A frameless servo motor is built into a robot's shoulder. Its rear end needs a part that closes the housing, carries the rear shaft bearing and holds the brake.

Positions are along the shaft from a shoulder in the housing, positive toward the open rear end.

- Housing: bore 51.02 mm from 0 to 6.5, with four countersunk M2.5 clearance holes through its wall at 2.5, 90° apart. Ahead of the shoulder the bore is 50.04 mm, its edge chamfered 0.1 mm.
- Bearing 10 × 19 × 5 mm, from −5 to 0. Its outer ring must be free to slide, loaded by a wave washer that needs 1 mm behind it.
- The winding ends at −3 and has a 35 mm bore. The rotor ends at −7.
- Brake: 37 mm body, mounting face at 4.5, three M2.5 screws on a 30 mm circle, 0.35 N·m. It must sit true to the shaft.
- Three phase leads leave through the 5 mm neck of a socket, 22 mm from the axis and 20° from one housing hole.
- 200 needed a year.

Everything here is round about one axis, so the part is turned from 6061. The rim and the bearing seat are cut in one chucking, because together they set how true the rotor runs in the stator.

The 51 mm rim fits the housing with 0.02 mm play and stops on its shoulder. That shoulder is only 0.49 mm wide, so the part's edges are chamfered just 0.2 mm, which leaves the rim 0.18 mm to bear on. A 0.3 mm chamfer would leave 0.08, which a slightly larger one would lose. The housing's designer is asked to keep the corner at the shoulder no rounder than 0.2 mm, so that the rim's chamfer clears it. A 24 mm boss reaches 5 mm forward into the winding's bore, so the bearing adds no length. It leaves 2 mm to the rotor. The seat is 19.02 mm, a slip fit, and 6 mm deep: 5 for the bearing and 1 for the washer.

Behind it, a recess 37.02 mm wide and 2 mm deep centres the brake, which bolts metal to metal onto a 4.5 mm floor tapped through. The neck's 5 mm hole just fits between recess and rim, with 1 mm of wall on each side. Four blind M2.5 threads in the rim take the housing's screws.

The part in FreeCAD (millimetres):

```python
"""End shield of the shoulder motor (J2). z = 0 is the output face of the reducer ahead of the motor;
the housing's shoulder lies at z = 60, and +z points to the open rear end."""

import math
import FreeCAD as App
import Part
from FreeCAD import Vector

PLAY = 0.02
SIZE_20_LENGTH = 30
BEARINGS = {"6800": (10, 19, 5)}  # all sealed on both sides, 2RS
OUTER_SEAT = {code: d + PLAY for code, (_, d, _) in BEARINGS.items()}  # an outer ring slips in; it floats there, or is bonded
WAVE_ROOM = 1
J2_FLANGE = 5
J2_STATOR = (50, 35, 22)
J2_LEAD_ROOM, J2_SHIELD, J2_SHIELD_BOSS = 3, (51, 6.5), (24, 5)
J2_BRAKE, J2_BRAKE_RECESS, J2_BRAKE_RING = (37, 12), 2, (30, 2.5, 3)
J2_SOCKET_NECK = (5, 22)
J2_SOCKET_TURN = 20
PITCH = {2.5: 0.45}
POINT_ANGLE = 140
Z = Vector(0, 0, 1)


def polar(r, angle, z):
    return Vector(r * math.cos(math.radians(angle)), r * math.sin(math.radians(angle)), z)


def ring(pattern, start, z):
    pcd, _, count = pattern
    return [polar(pcd / 2, start + 360 * k / count, z) for k in range(count)]


def revolved(points, base, axis):
    """A solid of revolution from (x, z) points in the XZ plane."""
    corners = [Vector(x, 0, z) for x, z in points]
    solid = Part.Face(Part.makePolygon(corners + corners[:1])).revolve(base, axis, 360)
    if solid.Volume < 0:
        solid.reverse()
    return solid


J2_SEAT = SIZE_20_LENGTH + J2_FLANGE  # from the reducer's output face to the front of the stator
J2_STATOR_END = J2_SEAT + J2_STATOR[2]
J2_SHIELD_Z = J2_STATOR_END + J2_LEAD_ROOM  # the phase leads turn in the room between the winding and the shield
J2_END_Z = J2_SHIELD_Z + J2_SHIELD[1]
J2_BEARING_Z = J2_SHIELD_Z - J2_SHIELD_BOSS[1]
J2_BRAKE_Z = J2_END_Z - J2_BRAKE_RECESS

edge = 0.2  # a larger chamfer would leave the rim too little to bear on the housing's shoulder
boss_r = J2_SHIELD_BOSS[0] / 2
shield_r = J2_SHIELD[0] / 2
seat_r = OUTER_SEAT["6800"] / 2
seat_end = J2_SHIELD_Z + WAVE_ROOM
bore_r = 16 / 2
brake_r = (J2_BRAKE[0] + PLAY) / 2

outside = [
    (boss_r - edge, J2_BEARING_Z),
    (boss_r, J2_BEARING_Z + edge),
    (boss_r, J2_SHIELD_Z),
    (shield_r - edge, J2_SHIELD_Z),
    (shield_r, J2_SHIELD_Z + edge),
    (shield_r, J2_END_Z - edge),
    (shield_r - edge, J2_END_Z),
]
inside = [
    (seat_r + edge, J2_BEARING_Z),
    (seat_r, J2_BEARING_Z + edge),
    (seat_r, seat_end),
    (bore_r + edge, seat_end),
    (bore_r, seat_end + edge),
    (bore_r, J2_BRAKE_Z - edge),
    (bore_r + edge, J2_BRAKE_Z),
    (brake_r, J2_BRAKE_Z),
    (brake_r, J2_END_Z - edge),
    (brake_r + edge, J2_END_Z),
]
shield = revolved(outside + inside[::-1], Vector(0, 0, 0), Z)

# through holes for the brake's screws and the socket's neck, with 1 mm to spare at both ends
holes = [Part.makeCylinder(J2_BRAKE_RING[1] / 2, J2_BRAKE_Z - J2_SHIELD_Z + 2, p)
         for p in ring(J2_BRAKE_RING, 60, J2_SHIELD_Z - 1)]
holes.append(Part.makeCylinder(J2_SOCKET_NECK[0] / 2, J2_SHIELD[1] + 2,
                               polar(J2_SOCKET_NECK[1], J2_SOCKET_TURN, J2_SHIELD_Z - 1)))

# four screws through the barrel into the shield
size, depth = 2.5, 4.5
rim_z = J2_SHIELD_Z + 2.5
r, core = size / 2, (size - PITCH[size]) / 2
drilled = depth + 1.5 * PITCH[size] + 0.25
tip = drilled + core / math.tan(math.radians(POINT_ANGLE / 2))
rim_hole = revolved([
    (shield_r + 1, rim_z),
    (shield_r + 1, rim_z + r),
    (shield_r - depth, rim_z + r),
    (shield_r - depth, rim_z + core),
    (shield_r - drilled, rim_z + core),
    (shield_r - tip, rim_z),
], Vector(0, 0, rim_z), Vector(1, 0, 0))
holes += [rim_hole.rotated(Vector(0, 0, 0), Z, angle) for angle in (0, 90, 180, 270)]

result = shield.cut(holes)
Part.show(result)
```
